- One of a pair that carries both hinge pins of a robotic finger's middle link, one piece on each side.
- Pins: 2.95 mm diameter, parallel, 28 mm apart.
- Room across the finger: from the bush flanges, 5.5 mm off the centreline, to the pin's head or clip at 7.25 mm.
- Between the pins stands a 12 mm square brass tube, 14.4 mm long. The piece is joined rigidly to its side face, which may be grooved 0.4 mm deep.
- The finger's cord pulls the joints together with up to 70 N, shared by the pair.
- Onlookers should see the joint's moving discs.
- 120 a year, dry rooms.

With 1.75 mm of width to use, and a joint that should stay visible, a bent wire beats a plate: its eye hides almost nothing, and it needs only a simple bending jig.

- Wire of 1.6 mm fits the gap with a little play on both sides.
- Each end is an eye bent through 290° on a 2.3 mm centre radius, 3.0 mm inside. That gives the pin 0.05 mm play, and the 70° opening is too narrow to let it out.
- The straight bar between the eyes runs 2.3 mm beside the line of the pins, so each eye is one plain bend. The bar lies in the tube's groove and is soldered there.
- Each piece takes 35 N. At 2.3 mm offset this bends the wire with 80 N mm, about 200 MPa. Spring-tempered C45 leaves a wide margin over that for knocks, and its copper plating helps the solder to wet.

The model, in CadQuery:

```python
"""Wire link."""

import math

import cadquery as cq

PIN_D = 3
WIRE = 1.6
EYE_WRAP = 290
EYE_R = (PIN_D + WIRE) / 2
LINKS = {"index": (28, 35), "middle": (28, 31), "ring": (28, 31), "little": (25, 31), "thumb": (31, 33)}
length = LINKS["index"][0]


def eye_point(x, angle):
    """Point on the centre line of the eye around (x, 0)."""
    a = math.radians(angle)
    return (x + EYE_R * math.cos(a), EYE_R * math.sin(a))


start = 270 - EYE_WRAP
path = (
    cq.Workplane("XY")
    .moveTo(*eye_point(0, start))
    .threePointArc(eye_point(0, start + EYE_WRAP / 2), (0, -EYE_R))
    .lineTo(length, -EYE_R)
    .threePointArc(eye_point(length, -90 + EYE_WRAP / 2), eye_point(length, -90 + EYE_WRAP))
    .wire()
)

tangent = (-math.sin(math.radians(start)), math.cos(math.radians(start)), 0)
link = (
    cq.Workplane(cq.Plane(origin=(*eye_point(0, start), 0), xDir=(0, 0, 1), normal=tangent))
    .circle(WIRE / 2)
    .sweep(path)
)

result = link
```
